- Ends a drone's right wing and holds the tip fin, which is also a landing leg.
- Datum: x outward from the aircraft's centre, y aft from the nose, z up from the chord plane.
- The fin's inner face lies at x 698.2. It takes three M3 screws at (y, z) = (1238, 2.5), (1314, 2.5) and (1270, −26).
- Landing load: 150 N forward on the fin at z 195.
- Wing skins are bonded above and below; the wing is only about 17 mm deep here. The lower skin is notched outboard of x 691.9, from y 1253 aft.
- A strip lines the leading edge between the skins; its back lies 3 mm inside the wing's outline.
- The main spar, 1.5 mm thick and swept 38°, ends at x 692, y 1250. The rear spar, also 1.5 mm, runs across at y 1279.
- Behind the rear spar a control flap needs the room up to x 690. Its 6 mm tube turns in a bush 8 mm across, at y 1293, z 2.9.
- Outdoor use, 150 a year.

The landing puts 150 × 0.195 = 29 N m of twist into a thin wing tip. A plain rib would pass that to the skins through a narrow glue line, so ahead of the rear spar this one widens to a block 55 mm across. It is hollow, with 1.2 mm walls under the skins, and slotted for the main spar.

Behind the rear spar only a 6 mm plate remains, which leaves the flap its room and holds the bush. The third screw lies below the wing, so a lug reaches down to it, with a gusset running aft past the last screw. The worst screw carries about 0.37 kN across its insert: on 4 × 4 mm that is 23 MPa. PA12 takes it, but not with a wide margin.

Tapered skins, a swept slot and a hollow inside suit sintering, with no tool.

CAD program (build123d, mm):

```python
"""Right tip rib. It is drawn for the left wing, with x outward, and mirrored at the end: in the result, outward is -x."""

import math
from bisect import bisect
from functools import cache
from build123d import *

SPAN, TE = 1400, 1372  # from fin to fin; nose to the straight trailing edge
FIN_CORE, FACING = 3, 0.3
FIN_T = FIN_CORE + 2 * FACING
TIP = SPAN / 2 - FIN_T / 2
ROOT = 180  # where the wings come off the body
PLAN = [(0, 0), (40, 62), (150, 110), (300, 131), (450, 151), (550, 168), (650, 214), (800, 325), (1000, 493), (1200, 685), (TE, 858)]  # y, half width
CROWN = [(0, 0), (40, 41), (150, 76), (300, 96), (550, 94), (800, 77), (1100, 47), (TE, 0)]  # y, height on the centre line
KEEL = [(0, 0), (40, 51), (150, 80), (300, 95), (550, 80), (800, 51), (1100, 28), (TE, 0)]  # y, depth on the centre line
WEDGE = {1: 0.18, -1: 0.10}  # slope of the upper and the lower wing surface at the trailing edge
HUMP = 170  # half width at which the body fades into the wing
CHINE, CHINE_END = 7, 640  # the forebody's halves meet in a crease, this far short of their widest line
BOND = 0.2  # epoxy line under the skins
FIN_SCREWS = [(1238, 2.5), (1314, 2.5), (1270, -26)]
SEAM_BACK = {"body": 2.2, "wing": 3}
PLY = 1.5
PLAY = 0.25
TAIL = TE - 14
SPAR_Y, SPAR_SWEEP, REAR_SPAR = 850, 38, 1279
TIP_RIB_T, TIP_BLOCK, TIP_WALL, TIP_LUG = 6, 55, 1.2, 30  # ahead of the elevon the tip rib widens to a hollow block
TIP_GUSSET = 1330  # the lug runs out here, behind the fin's last screw
INSERT = (4, 4)
HINGE_Y = 1293
HINGE_Z = 2.9
BUSH_SEAT = 8.2


def batten(rows):
    """A fair curve through (y, size) rows, round at the nose."""
    s, v = [math.sqrt(r[0]) for r in rows], [r[1] for r in rows]
    bend = [0.0] * len(s)
    for _ in range(60):
        for k in range(1, len(s) - 1):
            a, b = s[k] - s[k - 1], s[k + 1] - s[k]
            bend[k] = (6 * ((v[k + 1] - v[k]) / b - (v[k] - v[k - 1]) / a) - a * bend[k - 1] - b * bend[k + 1]) / (2 * (a + b))

    def size(y):
        r = math.sqrt(max(y, 1e-6))
        k = min(max(bisect(s, r), 1), len(s) - 1)
        h = s[k] - s[k - 1]
        a, b = (s[k] - r) / h, (r - s[k - 1]) / h
        return a * v[k - 1] + b * v[k] + ((a**3 - a) * bend[k - 1] + (b**3 - b) * bend[k]) * h * h / 6

    return size


half_width, ridge = batten(PLAN), {1: batten(CROWN), -1: batten(KEEL)}


def mould(x, y, side):
    """How far the inside of the upper (1) or lower (-1) skin lies from the chord plane: a round-nosed wing section with the body's hump on it."""
    w, chine = half_width(y), CHINE * math.sin(math.pi * min(y / CHINE_END, 1)) ** 2

    def wing(x):
        behind_edge = 1.15 * max(w * w - x * x, 0) / (w + math.hypot(x, 80))
        return WEDGE[side] * (TE - y) * math.sqrt(behind_edge / math.hypot(behind_edge + TE - y, 30))

    hump = (ridge[side](y) + chine - wing(0)) * math.sqrt(max(1 - (x / w) ** 2, 0)) * math.exp(-((x / HUMP) ** 4))
    return wing(x) + hump - chine - BOND


def surface(x, y, side, out):
    """The same for a surface that lies `out` outside the mould."""
    slope = math.hypot(mould(x + 0.05, y, side) - mould(x - 0.05, y, side), mould(x, y + 0.05, side) - mould(x, y - 0.05, side)) / 0.1
    return mould(x, y, side) + out * math.hypot(1, slope)


def edge_of(test, inside, outside):
    """The place between inside and outside where the test stops holding."""
    for _ in range(30):
        middle = (inside + outside) / 2
        inside, outside = (middle, outside) if test(middle) else (inside, middle)
    return inside


def seam_line(r, depth):
    """The point that lies so far inside the airframe's edge, r * r behind the nose; a negative r is on the right."""
    edge = lambda r: Vector(math.copysign(half_width(r * r), r), r * r)
    along = (edge(r + 0.02) - edge(r - 0.02)).normalized()
    return edge(r) + Vector(-along.Y, along.X) * depth


def leading_y(x):
    """Just behind the strip that lines the leading edge, where the rib can begin."""
    back = lambda r: seam_line(r, SEAM_BACK["wing"] + BOND / 2)
    return back(edge_of(lambda r: back(r).X < x, 0, math.sqrt(TE))).Y


def spar_y(x):
    return SPAR_Y + (x - ROOT - PLY / 2) * math.tan(math.radians(SPAR_SWEEP))


def closed(*curves):
    """A wire of fair curves through lists of points, each joined to the next by a straight line."""
    edges = []
    for points, following in zip(curves, (*curves[1:], curves[0])):
        if len(points) > 1:
            edges.append(Edge.make_spline([Vector(p) for p in points], parameters=list(range(len(points)))))
        edges.append(Edge.make_line(points[-1], following[0]))
    return Wire(edges)


SPAR_END = TIP - TIP_RIB_T


@cache
def make_left_tip_rib():
    """A hollow block, slotted for the main spar and bonded to the rear one, and a gusset under the wing for the fin's third screw."""

    def section(x, wall, end):
        front = leading_y(x) + BOND + 6 * wall
        stations = [front + (end - front) * k * (k + 7) / (16 * 23) for k in range(17)]  # closer toward the nose
        return closed([(x, y, -surface(x, y, -1, -BOND - wall)) for y in stations], [(x, y, surface(x, y, 1, -BOND - wall)) for y in stations[::-1]])

    inner, face, lug = TIP - TIP_BLOCK, TIP - TIP_RIB_T, FIN_SCREWS[2]
    spar_end, spar_foot = Pos(SPAR_END, spar_y(SPAR_END), 0) * Rot(0, 0, SPAR_SWEEP), (Align.MAX, Align.CENTER, Align.CENTER)
    with BuildPart() as hollow:
        add(Solid.make_loft([section(x, TIP_WALL, REAR_SPAR - PLY / 2 - 1.5) for x in (inner - 1, (inner + face) / 2, face)]))
        with Locations(spar_end):
            Box(2 * TIP_BLOCK, PLY + PLAY + 2 * TIP_WALL, 40, align=spar_foot, mode=Mode.SUBTRACT)
    with BuildPart() as rib:
        add(Solid.make_loft([section(x, 0, TAIL + 4) for x in (inner, (inner + TIP) / 2, TIP)]))
        with Locations((face, REAR_SPAR - PLY / 2, 0)):
            Box(TIP_BLOCK, 100, 40, align=(Align.MAX, Align.MIN, Align.CENTER), mode=Mode.SUBTRACT)  # room for the rear spar and the elevon
        add(hollow.part, mode=Mode.SUBTRACT)
        with BuildSketch(Plane.YZ.offset(face)):
            with Locations(lug):
                Circle(7)
                Polygon((-6.3, -3), (3, -6.3), (TIP_GUSSET - lug[0], -lug[1] - 2), (TIP_GUSSET - lug[0], -lug[1]), (-TIP_LUG / 2, -lug[1]), (-TIP_LUG / 2, 15), align=None)
        extrude(amount=TIP_RIB_T)
        with Locations(spar_end):
            Box(2 * TIP_BLOCK, PLY + PLAY, 40, align=spar_foot, mode=Mode.SUBTRACT)
        with Locations(Plane.YZ.offset(TIP)):
            with Locations((HINGE_Y, HINGE_Z)):
                Hole(BUSH_SEAT / 2, TIP_RIB_T)
            with Locations(*FIN_SCREWS):
                Hole(INSERT[0] / 2, TIP_RIB_T)
    return rib.part


part = make_left_tip_rib()

with BuildPart() as mirrored:
    add(part)
    mirror(about=Plane.YZ, mode=Mode.REPLACE)

result = mirrored.part
```
